- The right half of a joystick's handle, for a gloved hand; a left half closes on it with screws from the left.
- Datum: the shoulder of the lever's shaft; x forward, z up, parting plane y = 0.
- Shaft's tip: 9.53 mm, 39 long, flats 7.2 mm apart facing y, from z = 13.5 to 37.5. It must not work loose.
- Load: 390 N at z = 82, any side, and 8 Nm of twist.
- The head is held by its neck, a 27 by 20.6 mm oval that ends in a 32 by 24 collar. The joint is centred at x 29, z 78 and faces forward, 57° from upright.
- Finger lever: 13.4 mm wide, on a 3 mm pin, 20 long, at x 28.2, z 53. It leans 20° and swings 7°, with a 6 mm spring and a 13.3 × 5.3 × 6.5 mm switch behind it.
- Wire connector 4.2 × 16 × 7.5 mm, near x 11, z 61.5.
- Water may enter but must drain. Keep it light. 4,000 a year.

Holding the shaft comes first. The load makes 390 × 82 = 32 Nm at the shoulder. Five cross ribs between z = 1.2 and 35.5 carry it into the shell, with roughly 0.9 kN at the top rib and 0.5 kN at the lowest if those two took it all. Two upright ribs back the edges of the tip's flat and take the twist.

The seat is 0.04 mm tight on the radius, and below z = 43 the seam stays open, 0.1 mm on this half. Three of the five screws sit beside the tip, so they clamp it instead of just closing the shell. The open seam is too narrow to drain the handle: the cross ribs are full floors, and a 0.2 mm slit can hold back 2 × 0.072 / (1,000 × 9.81 × 0.0002) = 0.073 m of water, more than the seam's own height of about 50 mm. So a 5 mm hole through the side wall just above the top rib, at x 3, z 39.5, drains that rib, and a notch in the front wall's parting edge just above the middle rib, 4 mm high and 2.5 mm deep, drains the water that falls past the finger lever. The left half's designer is asked for the same notch, which makes the opening 4 × 5 = 20 mm². The usual least for a drain is 5 mm across or 20 mm²; a 4 mm hole would have only 12.6 mm².

Glass-filled polyamide is stiff and light, and moulding gives the hand's shape together with every seat inside. Walls are 3 mm. The lower end flares into a 55 mm hand rest.

A lip closes round the head's neck, so the head needs no screws here. The seats for the finger lever's pin and spring, its stops, two pegs for the switch and a cradle for the connector are all moulded in. Screw bosses have 2.3 mm pilot holes for thread-forming screws.

CAD program (CadQuery, mm):

```python
"""Grip right."""

import cadquery as cq
from math import cos, hypot, radians, sin, tan

DRAFT = 1
TIP_D = 9.53
SHOULDER_R = 0.8
TIP_L = 39
TIP_FLATS = 7.2
FLATS_R = 1
WALL, RIB_T = 3, 2.4
REST_R, REST_Z, RIM_R = 27.5, -5.5, 2.2
GATE_PAD_AT, GATE_PAD = (RIM_R - REST_R, 0, REST_Z - RIM_R - 0.1), (1.6, 2.4, 1)  # a flat under the hand rest, where each half's gate is cut off
FLARE = [(23.5, -1.7), (19.7, 0.8), (16.5, 4.3)]
HANDLE = [(-15, 9, 15, 9, 15), (-14.7, 15, 15.6, 13.5, 15.1), (-14.3, 22, 17.8, 18, 16), (-14, 31.5, 21.6, 25, 18), (-12.7, 43, 26, 32, 19),
          (-8.3, 56, 29.5, 39, 19), (-1, 70, 33, 46, 18.7), (7.5, 83.5, 37, 53, 18.3), (17, 96.5, 41, 59.5, 18)]  # rear x, z; front x, z; half width
RIBS, KEY_RIBS = [1.2, 8.5, 15.5, 25.5, 35.5], (2.9, 2.8)  # across the tip; and along its flats' edges, their x and thickness
FLATS_Z = (RIBS[2] - 2, RIBS[-1] + 2)
SQUEEZE, SEAM, SEAM_TOP = 0.04, 0.2, 43  # the seam stays open beside the shaft, so that the screws clamp the tip
GRIP_SCREWS = [(-8.3, RIBS[1], 9.5), (7.5, RIBS[2], 9.5), (-7.5, RIBS[4], 9.5), (-2.5, 50, 10), (13, 73, 10)]  # x, z, pilot depth
SCREW_SEAT = 4.5
DRAIN_AT, DRAIN_D = (3, RIBS[4] + 4), 5  # through the side wall, just above the top rib
DRAIN_NOTCH = (4, 2.5)  # height and depth, in the front wall's parting edge; the left half needs the same
PIN_D = 3
COUPLER_AT, COUPLER_LEAN, COUPLER = (11, 61.5), 45, (4.2, 16, 7.5)  # the connector between grip and harness
LIP_T = 2.5
SPIGOT = (13.5, 10.3)
COLLAR_SHIFT = 1.2
TRIGGER_AT, TRIGGER_LEAN, TRIGGER_SWING = (28.2, 53), 20, 7
TRIGGER_W, TRIGGER_X, TRIGGER_Z, TRIGGER_WALL, TAIL = 13.4, (-3.2, 14.5), (-29.5, 6.5), 2, 3
PAD_Z = -12.5
RETURN_Z = -20.5
RETURN_D = 6
BACKSTOP_T = 3
RETURN_X = TRIGGER_X[0] + RETURN_Z * tan(radians(TRIGGER_SWING)) - BACKSTOP_T / 2
MICRO = (6.5, 5.3, 13.3)
MICRO_HOLES = [(-1.75, -4.15), (-1.75, 4.15)]
PLUNGER_OUT = 2.4
MICRO_AT = (TRIGGER_X[0] - 0.2 - PLUNGER_OUT - MICRO[0] / 2, 0, PAD_Z + 4)  # the trigger presses it 1.4; it closes at 0.8
TRIGGER = cq.Location((TRIGGER_AT[0], 0, TRIGGER_AT[1]), (0, 1, 0), TRIGGER_LEAN)
RETURN = cq.Location((RETURN_X, 0, RETURN_Z), (0, 1, 0), 90)
IN_HANDLE = cq.Location((COUPLER_AT[0], 0, COUPLER_AT[1]), (0, 1, 0), COUPLER_LEAN)


def across(x0, z0, x1, z1, draft=0):
    """The plane through a chord from rear to front, with y across the grip."""
    chord = cq.Plane(((x0 + x1) / 2, 0, (z0 + z1) / 2), (x1 - x0, 0, z1 - z0), (z0 - z1, 0, x1 - x0))
    return cq.Plane(cq.Location(chord) * cq.Location((0, 0, 0), (1, 0, 0), draft))


NECK = across(*HANDLE[-1][:4])


def between(rows, steps=3):
    """Sections filled in along smooth curves."""
    rows = [[2 * a - b for a, b in zip(*rows[:2])], *rows, [2 * a - b for a, b in zip(*rows[:-3:-1])]]
    curve = lambda t, a, b, c, d: b + t * (c - a + t * (2 * a - 5 * b + 4 * c - d + t * (3 * b - 3 * c + d - a))) / 2
    return [[curve(k / steps, *column) for column in zip(*rows[i:i + 4])] for i in range(len(rows) - 3) for k in range(steps)] + [rows[-2]]


def taper(d, h, draft=DRAFT):
    """A drafted pin or boss, d across at its tip; it stands on the workplane, or hangs from it if h is negative."""
    root = d / 2 + abs(h) * tan(radians(draft))
    return cq.Solid.makeCone(root, d / 2, abs(h), cq.Vector(0, 0, 0), cq.Vector(0, 0, 1 if h > 0 else -1))


def block(side, at, size, depth, draft=-0.6, centered=True):
    """A drafted rectangular block; at is the centre or the low corner of its first face, and that face's height over the side."""
    (x, z, start), (w, h) = at, size
    if not centered:
        x, z = x + w / 2, z + h / 2
    d = depth * tan(radians(draft))
    wedge = cq.Solid.makeWedge(w, depth, h, d, d, w - d, h - d, cq.Vector(-w / 2, 0, -h / 2), cq.Vector(0, 0, 1))
    return wedge.moved(side * cq.Location((x, z, start)) * cq.Location((0, 0, 0), (1, 0, 0), 90))


def tip_flats(squeeze=0):
    """What is milled off both sides of the tip, from the shoulder."""
    return (
        cq.Workplane("XY", origin=(0, 0, sum(FLATS_Z) / 2))
        .pushPoints([(0, side * (TIP_FLATS / 2 - squeeze + 2)) for side in (-1, 1)])
        .box(2 * TIP_D, 4, FLATS_Z[1] - FLATS_Z[0])
        .edges("|X")
        .fillet(FLATS_R)
    )


def handle(inset):
    """The right half of the handle and its hand rest, so far under the outside; it runs a little past the parting."""
    waist, part, sections = (HANDLE[0][4] - inset, HANDLE[0][1]), inset / WALL, []
    lip = (NECK.xDir * COLLAR_SHIFT - NECK.zDir * LIP_T) * part
    rows = between([*HANDLE[:-1], [a + b for a, b in zip(HANDLE[-1], (lip.x, lip.z, lip.x, lip.z, 0))]], 2)
    for row in rows:
        plane = across(*row[:4], DRAFT * (2 * part - 1) if row is rows[-1] else 0)
        arc = cq.Edge.makeEllipse(
            hypot(row[2] - row[0], row[3] - row[1]) / 2 - inset, row[4] - inset,
            pnt=plane.origin, dir=plane.zDir, angle1=170, angle2=370, xdir=plane.xDir,
        )
        sections.append(cq.Wire.assembleEdges([arc, cq.Edge.makeLine(arc.endPoint(), arc.startPoint())]))
    profile = cq.Workplane("XZ").moveTo(*waist).lineTo(0, waist[1])
    if inset:
        start = (REST_R - 2 * RIM_R * part - 0.3, REST_Z)
        profile = (
            profile.lineTo(0, REST_Z - 4)
            .lineTo(start[0] + 0.5, REST_Z - 4)
            .lineTo(*start)
            .spline([*[(r - inset * 0.7, z - inset * 0.7) for r, z in FLARE[1:]], waist],
                    tangents=[(-0.6, 0.8), (0, 1)], includeCurrent=True)
        )
    else:
        rim = [(REST_R - RIM_R + RIM_R * cos(radians(a)), REST_Z + RIM_R * sin(radians(a))) for a in (-90, -15, 60)]
        profile = (
            profile.lineTo(0, REST_Z + 2)
            .lineTo(*rim[0])
            .threePointArc(rim[1], rim[2])
            .spline([*FLARE, waist], tangents=[(-sin(radians(60)), cos(radians(60))), (0, 1)], includeCurrent=True)
        )
    rest = profile.close().revolve(200, (0, 0, 0), (0, 1, 0)).rotate((0, 0, 0), (0, 0, 1), 170)
    return rest.union(cq.Workplane(obj=cq.Solid.makeLoft(sections)))


SIDE = cq.Location(cq.Plane.named("XZ"))
TRIGGER_SIDE, PRESSED_SIDE = [TRIGGER * cq.Location((0, 0, 0), (0, 1, 0), swing) * SIDE for swing in (0, TRIGGER_SWING)]
MICRO_PEGS = [(MICRO_AT[0] + x, MICRO_AT[2] + z) for x, z in MICRO_HOLES]


def trigger_window():
    return block(TRIGGER_SIDE, (TRIGGER_X[0] + 1, TRIGGER_Z[0] - 1, 0), (20, TRIGGER_Z[1] - TRIGGER_Z[0] + 1.5),
                 TRIGGER_W / 2 + 0.3, DRAFT, centered=False)


def seam_gap():
    return cq.Workplane("XY", origin=(0, 0, SEAM_TOP - 60)).box(2 * FLARE[0][0], SEAM, 60, centered=(True, True, False))


left = False

# ribs, cut back where the trigger swings
cross_ribs = [block(SIDE, (5, z, -4), (50, RIB_T - 0.08), 24) for z in RIBS]
key_ribs = [block(SIDE, (side * KEY_RIBS[0], RIBS[3], -4), (KEY_RIBS[1] - 0.2, RIBS[4] - RIBS[2]), 24) for side in (-1, 1)]
ribs = (
    cq.Workplane(obj=cross_ribs[0])
    .union(cq.Workplane().add(cross_ribs[1:] + key_ribs))
    .cut(block(PRESSED_SIDE, (TRIGGER_X[0] - 1, TRIGGER_Z[0] - TAIL - 0.8, -5), (30, 30),
               TRIGGER_W / 2 + 5.3, DRAFT, centered=False))
)

inside = [
    *ribs.vals(),
    # the pressed trigger lies flat on this stop
    block(PRESSED_SIDE, (TRIGGER_X[0] - 0.1 - BACKSTOP_T, TRIGGER_Z[0] - TAIL - 1, -4),
          (BACKSTOP_T, RETURN_Z + 5 - TRIGGER_Z[0] + TAIL), 24, centered=False),
    # its tail rests on this one
    block(TRIGGER_SIDE, (TRIGGER_X[0] + TRIGGER_WALL + 0.04, TRIGGER_Z[0] - TAIL - 1, -4),
          (4, TAIL + 1), 24, centered=False),
    # crossed ribs that cradle the connector
    block(IN_HANDLE * SIDE, (0, 0, COUPLER[1] / 2 - 1.5), (COUPLER[0] + 4, 1.8), 13),
    block(IN_HANDLE * SIDE, (0, 0, COUPLER[1] / 2 - 1.5), (1.8, COUPLER[2] + 4), 13),
    taper(7, TRIGGER_W / 2 + 0.2 - 20).moved(TRIGGER_SIDE * cq.Location((0, 0, 20))),
]
for x, z, _ in GRIP_SCREWS:
    inside.append(taper(9.4 if left else 7.4, -24, 0.6).moved(SIDE * cq.Location((x, z, 20))))
for x, z in MICRO_PEGS:
    inside.append(taper(3.6, MICRO[1] / 2 - 20).moved(TRIGGER_SIDE * cq.Location((x, z, 20))))
    if not left:
        inside.append(cq.Solid.makeCylinder(0.95, 20).moved(TRIGGER_SIDE * cq.Location((x, z, 0))))
room = handle(WALL).cut(cq.Workplane().add(inside), clean=False)

# seat of the shaft's tip, as the screws squeeze it
seat = (
    cq.Workplane("XY", origin=(0, 0, -1))
    .circle(TIP_D / 2 - SQUEEZE)
    .extrude(TIP_L + 2)
    .union(cq.Workplane(obj=cq.Solid.makeCone(TIP_D / 2 + SHOULDER_R + 1, TIP_D / 2 - 0.2, SHOULDER_R + 1.2, cq.Vector(0, 0, -1))))
    .cut(tip_flats(SQUEEZE))
)

openings = [
    *seam_gap().vals(),
    *seat.vals(),
    *cq.Workplane(cq.Plane(IN_HANDLE)).box(*[size + 0.1 for size in COUPLER]).vals(),
    *cq.Workplane(NECK).workplane(offset=1).ellipse(*SPIGOT).extrude(-LIP_T - 2).vals(),
    trigger_window(),
    taper(RETURN_D + 0.4, BACKSTOP_T, 0.6).moved(TRIGGER * RETURN),
    taper(PIN_D + 0.05, 10.3, 0.5).moved(TRIGGER_SIDE),
    # drains the middle rib
    block(SIDE, (12, RIBS[2] + RIB_T / 2 + 0.1, 0), (10, DRAIN_NOTCH[0]), DRAIN_NOTCH[1], DRAFT, centered=False),
]
for x, z, depth in GRIP_SCREWS:
    if left:
        openings.append(taper(3.2, SCREW_SEAT).moved(SIDE * cq.Location((x, z, 0))))
        openings.append(taper(6, SCREW_SEAT - 20).moved(SIDE * cq.Location((x, z, 20))))
    else:
        openings.append(taper(2.3, depth, 0.5).moved(SIDE * cq.Location((x, z, 0))))
if not left:  # drains the top rib
    openings.append(taper(DRAIN_D, 8, 0.5).moved(SIDE * cq.Location((*DRAIN_AT, 12))))

p = (
    handle(0)
    .intersect(cq.Workplane("XY", origin=(0, -200, 0)).box(200, 200, 300, centered=(True, False, True)))
    .union(cq.Workplane("XY", origin=(GATE_PAD_AT[0], -GATE_PAD[1], GATE_PAD_AT[2])).box(*GATE_PAD, centered=(True, False, False)))
    .cut(room, clean=False)
    .cut(cq.Workplane().add(openings))
)

result = p.mirror("XZ") if left else p
```
